This part lies between a torque sensor and the gearbox above it in a nutrunner spindle, and anchors the rods that hold the gearbox down. From the spindle axis, the sensor's top has a 42 mm bore with a 40 mm shaft turning in it, six M8 threads on a 55 mm circle from 0°, and 8 mm dowels at 90° and 270° that stand up 14 mm and may be 0.1 mm off their circle. The gearbox's 98 mm ring and its inner hub, which has a 6 mm floor with the same holes, rest on top. Four M6 rods come down at x = ±54, y = ±36. The tightening torque of 750 N m crosses the stack. The neighbouring spindle comes within 100 mm in y, and a lug that moves with this spindle stands beside the plate, from x = 65 mm outward. We build 40 a year.

The rods must pass outside the 98 mm ring, so the plate is wider than the spindle in x, where there is room: 124 mm, which ends 3 mm short of the lug. In y it stops at 98 mm, which clears the neighbour.

At 8 mm thick it gives each M6 rod eight millimetres of thread. With the hub's 6 mm floor that makes 14 mm, so the dowels pass through both plate and hub without standing proud.

Six screws at 20 kN hold 6 x 20 kN x 0.15 x 27.5 mm = 495 N m by friction. The other 255 N m puts 4.6 kN on each dowel. One dowel has a reamed 8 mm hole, which locates the plate. The other has a radial slot, 8.06 x 9.06 mm, because two round holes would bind on the sensor's scatter.

The blank is laser-cut S355. Dowel hole, slot and threads share one milling set-up, and the plate is then blackened.

The model, in FreeCAD:

```python
"""Tie plate. On the torque sensor's hub; the tie rods draw the ring gear down onto it."""

import math
import FreeCAD as App
import Part
from FreeCAD import Vector

LEAD_IN = 0.5  # chamfer at the top of the dowel hole and slot
RUN = 0.06
FLANK_L = 1
CLEAR = {3: 3.4, 4: 4.5, 5: 5.5, 6: 6.6, 8: 9, 10: 11, 12: 13.5, 16: 17.5}  # ISO 273
OUT_BORE = 42
SENSOR_PCD = 55
TIE_PLATE, TIE_PLATE_T, TIE_ROD_GRID = (124, 98, 8), 8, (108, 72)


def grid(dx, dy, x=0, y=0):
    return [(x + i * dx / 2, y + j * dy / 2) for i in (-1, 1) for j in (-1, 1)]


def polar(r, angle):
    return r * math.cos(math.radians(angle)), r * math.sin(math.radians(angle))


def circle_of(pcd, count, start=0, y=0):
    return [(u, v + y) for u, v in (polar(pcd / 2, start + 360 * k / count) for k in range(count))]


def reamed(d, spots, depth):
    sinks = [Part.makeCone(d / 2, d / 2 + LEAD_IN, LEAD_IN, Vector(x, y, depth - LEAD_IN)) for x, y in spots]
    return rod(d, 0, depth, spots) + sinks


def slotted(part, d, spots, depth):
    """Radial slots for the dowels of a bought part: their flanks take the torque, their length the scatter of its pitch circle."""
    r, h = (d + RUN) / 2, FLANK_L / 2
    outline = Part.Wire([
        Part.LineSegment(Vector(-h, -r, 0), Vector(h, -r, 0)).toShape(),
        Part.Arc(Vector(h, -r, 0), Vector(h + r, 0, 0), Vector(h, r, 0)).toShape(),
        Part.LineSegment(Vector(h, r, 0), Vector(-h, r, 0)).toShape(),
        Part.Arc(Vector(-h, r, 0), Vector(-h - r, 0, 0), Vector(-h, -r, 0)).toShape(),
    ])
    slot = Part.Face(outline).extrude(Vector(0, 0, depth))
    for x, y in spots:
        angle = math.degrees(math.atan2(y, x))
        part = part.cut(slot.rotated(Vector(0, 0, 0), Vector(0, 0, 1), angle).translated(Vector(x, y, 0)))
        rim = [e for e in part.Edges
               if e.BoundBox.ZMin > depth - 0.01 and (e.CenterOfMass - Vector(x, y, depth)).Length < d]
        part = part.makeChamfer(LEAD_IN, rim)
    return part


def rod(d, z0, z1, spots=((0, 0),)):
    return [Part.makeCylinder(d / 2, z1 - z0, Vector(x, y, z0)) for x, y in spots]


def slab(w, l, r, z0, z1):
    box = Part.makeBox(w, l, z1 - z0, Vector(-w / 2, -l / 2, z0))
    corners = [e for e in box.Edges if abs(e.Vertexes[0].Z - e.Vertexes[1].Z) > 0.01]
    return box.makeFillet(r, corners)


SENSOR_SCREWS, SENSOR_DOWELS, TIE_RODS = circle_of(SENSOR_PCD, 6), circle_of(SENSOR_PCD, 2, 90), grid(*TIE_ROD_GRID)


def hub_holes(part, t):
    """For the torque sensor's hub: its screws, a hole for the dowel that locates, and a slot for the other."""
    part = part.cut(rod(CLEAR[8], 0, t, SENSOR_SCREWS) + reamed(8, SENSOR_DOWELS[:1], t))
    return slotted(part, 8, SENSOR_DOWELS[1:], t)


part = slab(*TIE_PLATE, 0, TIE_PLATE_T)
part = part.cut(rod(OUT_BORE, 0, TIE_PLATE_T))
part = hub_holes(part, TIE_PLATE_T)
part = part.cut(rod(6, 0, TIE_PLATE_T, TIE_RODS))

result = part
Part.show(result)
```
